- Non-return flap for a pool cleaner's water outlet. Its own pump's jet must lift it; when the pump at the other end runs, suction must close it.
- Datum: outer face of the dome at the outlet, which leans back 12°; y up the face, z outward.
- Dome window to cover: y −3 to 9.5 mm, up to 74 mm wide. Four notches, 8.6 mm wide and centred at x ±16 mm, run on from it to y −6.2 and 12.8 mm. In each stands a leg of the bezel, 1 mm thick and flush with the bezel's opening.
- Surrounding bezel: 4 mm high. At the back its opening spans y −4.4 to 11.7 mm and is up to 82 mm wide, and it flares outward.
- Hinge seat in the bezel's back: a slot 64.6 mm long, 2.9 mm wide and 2.9 mm deep, centred at y 9.9. The dome closes it.
- Travel: from shut to level, 78°.
- Load: a jet with 2.7 N of thrust.
- Chlorinated water, sand, sun. 80,000 a year, for two outlets each.

Only water moves this flap, so it must turn freely and weigh little when wet. ASA is barely denser than water and keeps its colour in the sun. Injection moulding makes flap and hinge in one piece.

Round stubs, 2.6 mm thick and 64 mm from end to end, lie in the bezel's slot with 0.3 mm of play. The hinge is along the top edge, so the jet lifts the flap from below and leaves level under it.

The flat back lies on the dome and overlaps the window's lower edge by about 1 mm, except at the notches. There, slits of 0.3 to 0.4 mm stay open between the flap and the bezel's legs: about 12 mm² in all, or 1.5% of the window, so the shut flap leaks a little. The outline keeps about 0.3 mm from the bezel so that sand doesn't jam it.

The body is about 3 mm thick, with five ribs at 2.8 mm pitch across the front. The ends of the top rib meet the bezel at 78 degrees and stop the flap there.

The model, in build123d:

```python
"""Louvre."""

from build123d import *

BEZEL_H = 4
LOUVRE_BACK, LOUVRE_FRONT = [(34.5, -4.4), (40.8, 0.2), (26.8, 11.7)], [(34.2, -4), (39.7, 0), (25, 11.5)]
LOUVRE_HINGE, LOUVRE_STUB, LOUVRE_RIBS, LOUVRE_PITCH = (9.9, 1.45), 2.6, 5, 2.8


def inset(line, by, up=0.0, z=None, like=None):
    """A line moved inward in plan, and up or to the height z."""
    like, out = like or line, []
    for k, p in enumerate(line):
        a, b = (Vector(u.Y - v.Y, v.X - u.X).normalized() for u, v in ((like[k - 1], like[k]), (like[k], like[(k + 1) % len(line)])))
        q = p + (a + b) * (by / (1 + a.dot(b)))
        out.append(Vector(q.X, q.Y, p.Z + up if z is None else z))
    return out


def mirrored(half):
    return half + [(-x, y) for x, y in half[::-1]]


def shape(points, r=0, grow=0, at=Plane.XY):
    """A polygon with rounded corners (one radius, or one for each), grown or shrunk all round."""
    points = [(p.X, p.Y) for p in inset([Vector(p) for p in points], -grow)]
    with BuildSketch(at) as sketch:
        Polygon(*points, align=None)
        for corner, radius in zip(points, r if isinstance(r, list) else [r] * len(points)):
            if radius:
                fillet(sketch.vertices().sort_by_distance(corner)[0], radius)
    return sketch.sketch


def at_height(z):
    return Plane.XY.offset(z)


def bezel_outline(points, z=0, grow=0):
    return shape(mirrored(points), [r + grow for r in (5, 1.2, 8, 8, 1.2, 5)], grow, at_height(z))


hinge_y, hinge_z = LOUVRE_HINGE
crests = [(hinge_y - 1 - k * LOUVRE_PITCH, 4.1 - 0.07 * (k - 3) ** 2) for k in range(LOUVRE_RIBS)]  # the ends of the first rib are its stop in the bezel
with BuildPart() as louvre:
    with BuildSketch(Plane.YZ):
        Polygon((-5, 0), (hinge_y - 1.5, 0), (hinge_y, 0.3), (hinge_y - 0.5, 2.6), (0, 3.2), (-5, 2.8), align=None)
        with Locations(LOUVRE_HINGE):
            Circle(LOUVRE_STUB / 2 + 0.1)
        with Locations(*[(y, z - 1.3) for y, z in crests]):
            Circle(1.3)
    extrude(amount=45, both=True)
    loft([bezel_outline(LOUVRE_BACK, 0, -0.33), bezel_outline(LOUVRE_BACK, hinge_z, -0.3), bezel_outline(LOUVRE_FRONT, BEZEL_H + 0.5, -0.3)], ruled=True, mode=Mode.INTERSECT)
    with Locations(Pos(0, hinge_y, hinge_z) * Rot(0, 90, 0)):  # stubs
        Cylinder(LOUVRE_STUB / 2, 64)

result = louvre.part
```
